This part joins an electric motor to the clamping sleeve of a flexible propeller shaft in a racing boat. Distances are from the motor's mounting face, along the shaft.

- Motor shaft: 5 mm diameter, ending at 18, with a flat 0.4 mm deep from 4 onward.
- Sleeve: 6.32 mm outside, 14.5 mm long, slit lengthwise. It has a flat 0.3 mm deep and 10.2 mm long, centred on its length to within 0.3 mm, and must be squeezed shut from that side.
- Sleeve and motor shaft must not touch.
- Torque 0.48 N m, 0.7 peak; thrust 56 N toward the motor; up to 29,600 rpm.
- Turns inside a 12.5 mm bore, free from 2 to 36. Tools reach it only through a window 7.5 mm wide, from 8.5 to 34.
- Wet, sometimes salt.
- Annual need: 300.

At 29,600 rpm the part must run true, so both bores are turned with the outside. 303 stainless turns cleanly and needs no plating in the wet. Salt water can pit it, so after a run in salt it must be rinsed with fresh water and dried.

It is 11 mm in diameter, 0.75 mm clear of the surrounding bore, and 26 mm long. The first 11.5 mm is bored 5 for the motor shaft and the rest 6.35 for the sleeve. The step between them takes the propeller's thrust and keeps sleeve and shaft 0.5 mm apart.

One M4 set screw bears on the motor shaft's flat. At peak torque the force at the shaft's surface is 0.7 / 0.0025 = 280 N. The screw's grip also passes the 56 N of thrust to the shaft. Two more, 6 mm apart, sit within the sleeve's flat and close it. All three are in one line, so the window reaches them. A shallow 3 mm drilling opposite each screw offsets the metal its socket lacks. Three shallow grooves run round the outside.

The part in CadQuery (millimetres):

```python
"""Coupler. z = 0 is its motor end, 7 mm from the motor's mounting face; z runs along the shaft, away from the motor."""

import cadquery as cq

MOTOR_SHAFT_D = 5
MOTOR_SHAFT_L = 18
COUPLER_D = 11
COUPLER_L = 26
COUPLER_Z = 7
COUPLER_GRUBS = (5, 15.5, 21.5)
COUPLER_SEAT, COUPLER_BORE, COUPLER_GROOVES, COUPLER_GROOVE = MOTOR_SHAFT_L - COUPLER_Z + 0.5, 6.35, (8.7, 10.2, 11.7), (10.2, 0.7)
COUPLER_BALANCE = (3, 0.6)  # a drilling opposite each set screw


def half_section(*points, plane="XZ"):
    """The closed outline of a turned piece through (diameter, height) points."""
    return cq.Workplane(plane).polyline([(d / 2, h) for d, h in points]).close()


def drilled(d, depth):
    """A hole into the coupler's -y side at z = 0, with the drill's point under it."""
    y = -COUPLER_D / 2
    return half_section(
        (0, y), (d, y), (d, y + depth), (0, y + depth + 0.3 * d), plane="XY"
    ).revolve(360, (0, 0), (0, 1))


def ring(inside, outside, high):
    return cq.Workplane("XY").circle(outside / 2).circle(inside / 2).extrude(high)


coupler = half_section(
    (MOTOR_SHAFT_D, 0), (COUPLER_D - 1, 0), (COUPLER_D, 0.5), (COUPLER_D, COUPLER_L - 0.5), (COUPLER_D - 1, COUPLER_L),
    (COUPLER_BORE + 0.8, COUPLER_L), (COUPLER_BORE, COUPLER_L - 0.4), (COUPLER_BORE, COUPLER_SEAT), (MOTOR_SHAFT_D, COUPLER_SEAT),
).revolve(360, (0, 0), (0, 1))

groove = ring(COUPLER_GROOVE[0], COUPLER_D + 1, COUPLER_GROOVE[1])
for z in COUPLER_GROOVES:
    coupler = coupler.cut(groove.translate((0, 0, z)))

grubs = cq.Workplane("XZ").pushPoints([(0, z) for z in COUPLER_GRUBS]).circle(4 / 2).extrude(-COUPLER_D)
coupler = coupler.cut(grubs)

balance = drilled(*COUPLER_BALANCE)
for z in COUPLER_GRUBS:
    coupler = coupler.cut(balance.translate((0, 0, z)))

result = coupler
```
